A crop spraying drone of 27 kg lands on two tubular skids. Their four ends need soft feet that grip the track and keep mud out of the tubes.
- Skid: painted aluminium tube, 18 mm outside, sawn square and open at the end.
- At least the last 100 mm of each end is to be covered, since the machine may touch down nose or tail first.
- A leg is welded on top of the skid; its flank begins 107 mm from the end.
- Hard landing: about 460 N on each foot.
- Must stay on in wet stubble, yet come off by hand for replacement, with nothing to undo.
- Outdoors all year: sun, fertiliser, spray, daily rinsing.
- 800 a year.

Staying on with nothing to undo calls for a stretched sleeve. I make the bore 17.2 mm for the 18 mm tube, so the rubber is stretched by almost 5% and grips along its whole length. A lead-in at the mouth opens it to about 19 mm to get it started.

EPDM suits sun, water and fertiliser. With 800 a year and a simple round shape, it is compression moulded over a core pin, which also forms the closed end.

The leg leaves 107 mm of tube free, less its weld bead: a sleeve that covered 112 mm would meet the weld, and then the leg, before it was fully on. So the sleeve is 106 mm long and covers 102 mm of tube, still over the 100 mm asked, and leaves 5 mm for the weld bead. Its outside is 26 mm, which leaves about 4 mm of rubber under the skid to soften the landing. The end wall is 4 mm thick and shuts the tube against mud. A 5 mm radius on the outer end lets it slide over stubble instead of catching.

The part in CadQuery (millimetres):

```python
"""Skid pad. A rubber sleeve with a shut end, pushed over the skid."""

import cadquery as cq

LEG_D = 18
PAD_D, PAD_L, PAD_END, PAD_GRIP = 26, 106, 4, 0.8  # the mouth stops 5 short of the leg, clear of its weld

pad = (
    cq.Workplane("XY")
    .circle(PAD_D / 2)
    .extrude(PAD_L)
    .faces(">Z")
    .edges()
    .fillet(5)
    .faces("<Z")
    .workplane()
    .hole(LEG_D - PAD_GRIP, PAD_L - PAD_END)
    .faces("<Z")
    .edges(cq.selectors.RadiusNthSelector(0))
    .chamfer(1)
)

result = pad
```
